Nothing but this small tumbler and its two sisters keeps a key cylinder from turning without the key. You are designing the one nearest the keyhole, where the key has no cut.

All sizes are from the plug's axis, with the tumbler sliding along y.

- The plug is 11 mm across and turns in an 11.2 mm bore. Its cross slot is 4.8 mm wide and 1.2 mm high.
- The bore has grooves 5.2 mm wide on both y sides, reaching radius 6.7.
- The key's blade is 1.8 mm thick and spans y −3 to +3. With it in, the tumbler must lie within the plug.
- A 1.5 mm spring at x 3.2 stands on a floor at y −2.3 and pushes towards +y. Its fitted length is 3.5 mm, and the slot is widened there to x 4.1.

Without the key it should move 1.2 mm into the groove. A twist of 0.5 N m may then put 93 N on it alone. Quantity: 200,000 a year.

A flat piece with a window, made in this number, is a stamping: brass, 1 mm thick. Brass slides well in the slot and doesn't rust indoors.

The ends follow a 10.8 mm circle, so with the key in they lie 0.1 mm below the plug's surface. The width is 4.6 mm, for 0.1 mm of play a side.

The key passes through a closed window, 2.2 × 6.2 mm. The spring holds the window's edge at y −3 against the blade, and that contact sets the tumbler's height. The spare 0.2 mm lies on the other side. The webs beside the window are 1.2 mm wide, and those at the ends more than 2 mm.

A tab reaches out to x 3.7, with its lower edge at y 1.2, and gives the spring a seat beside the key's path.

When thrown, the tumbler stands 1.1 mm out of the plug. About 0.9 mm of its edge meets the groove's wall, so 93 N gives some 103 MPa.

The model, in CadQuery:

```python
"""Wafer A. Its ends lie just below the plug's surface when its window rests on the key's uncut edge."""

import cadquery as cq

PLAY = 0.1
BREAK = 0.3
WAFER_W = 4.6
WAFER_T = 1
WAFER_D = 10.8
CUTS = (0, 1.2, 0.6)  # the key's code, from shoulder to tip, in steps of 0.6
TAB_X, TAB_Y, TAB_W = 3.7, 1.2, 1.3
KEY_T = 1.8
BLADE_W = 6
cut = CUTS[0]

tab = (
    cq.Workplane("XY")
    .moveTo(0, TAB_Y)
    .rect(TAB_X, TAB_W, centered=False)
    .extrude(WAFER_T / 2, both=True)
)

window = (
    cq.Workplane("XY")
    .box(KEY_T + 4 * PLAY, BLADE_W + 2 * PLAY, 2 * WAFER_T)
    .edges("|Z")
    .fillet(BREAK)
    .translate((0, cut + PLAY, 0))
)

wafer = (
    cq.Workplane("XY")
    .circle(WAFER_D / 2)
    .extrude(WAFER_T / 2, both=True)
    .intersect(cq.Workplane("XY").box(WAFER_W, 2 * WAFER_D, 2 * WAFER_T))
    .union(tab)
    .edges("|Z")
    .fillet(BREAK)
    .cut(window)
)

result = wafer
```
